Sixteen screws hold a robot's elbow gear from under the link, in a recess that should be closed against dust and fingers but open quickly for service. The recess's mouth is 97 mm across. Its ledge lies 3.5 mm above the link's underside and has four M3 threads on an 86 mm circle, 45° off the link's centre line. The gear's screw heads end 2 mm above the ledge. Nothing may hang below the underside. The part carries no load and sees only a dry hall. Make 500 a year.

With no load to carry, a flat disc is enough. It is laser cut from 1.5 mm DC01 sheet and powder coated. The diameter of 96 mm leaves 0.5 mm all round in the mouth, which takes up the coating and the play of the holes. Four 3.4 mm holes match the M3 threads.

The thickness follows from the depth: 1.5 mm of sheet and 1.65 mm of button head make 3.15 mm, so the heads stay 0.35 mm inside the underside. A 2 mm sheet would let them stand out. The disc is flat on both sides and needs no bending.

CAD program (OpenSCAD, mm):

```openscad
// Link lid, about its own centre; z = 0 is its lower face, 2 mm above the link's underside.

$fn = 96;
eps = 0.01;

CLEAR_M3 = 3.4;

LID_T = 1.5;
LINK_LID_D = 96;
LINK_LID_HOLES_D = 86;  // bolt circle
LINK_LID_HOLES_COUNT = 4;
LINK_LID_HOLES_START = 45;

// Children on a bolt circle.
module bolt_circle(d, count, start = 0) {
    for (k = [0 : count - 1])
        rotate([0, 0, start + 360 * k / count])
            translate([d / 2, 0, 0])
                children();
}

difference() {
    cylinder(d = LINK_LID_D, h = LID_T, $fn = 192);
    bolt_circle(LINK_LID_HOLES_D, LINK_LID_HOLES_COUNT, LINK_LID_HOLES_START)
        translate([0, 0, -eps])
            cylinder(d = CLEAR_M3, h = LID_T + 2 * eps);
}
```
